Two push keys in the front edge of a microscope's stage relight its lamp, found by touch while the hands are at the vessel; 6,000 are needed a year. Each sits on the 3 mm round stem of a switch, which ends 1 mm ahead of the stage's front face and moves 1 mm inward at about 2.5 N, while the switch body begins 6.8 mm behind that face and must not be struck before the contact closes. The window round the key is 28.8 mm wide, centred on the stem, with its upper edge 3.8 mm above the stem's axis and open below, and the keys are wiped with 70% ethanol.

At 6,000 a year a small key with a stem socket is best moulded, here in ABS. The face is 27.7 × 6.7 mm, and the body grows by 0.14 mm a side toward its back. That leaves at least 0.4 mm to the sides of the window and 0.3 mm to its top, so the key does not rub.

It stands 2.5 mm ahead of the stage and is still 1.5 mm proud when pressed, so a finger finds it and can push it all the way. The body is 8 mm long. Its back therefore stays 1.3 mm from the switch at rest and 0.3 mm when pressed: the contact closes before the key can strike.

The middle holds a 3.12 mm socket, 6.5 mm deep, for the stem and its glue. A pocket on either side keeps the outer walls near 1.3 mm; a solid block would sink at the face as it cooled. Outside and pockets widen toward the hidden end by 1°, so the key leaves a simple two-part mould.

CAD program (CadQuery, mm):

```python
"""Light key. z points into the stage."""

import cadquery as cq

KEY_W = 28
KEY_H = 7

body = (
    cq.Workplane("XY")
    .placeSketch(cq.Sketch().rect(KEY_W - 0.3, KEY_H - 0.3).vertices().fillet(1))
    .extrude(8, taper=-1)
)

pocket = (
    cq.Workplane("XY", origin=(7.6, 0, 1.3))
    .placeSketch(cq.Sketch().rect(10, KEY_H - 3).vertices().fillet(0.7))
    .extrude(7, taper=-1)
    .faces("<Z")
    .edges()
    .fillet(0.6)
)

rod = cq.Workplane("XY", origin=(0, 0, 1.5)).circle(3.12 / 2).extrude(7)

result = body.cut(pocket).cut(pocket.mirror("YZ")).cut(rod)
```
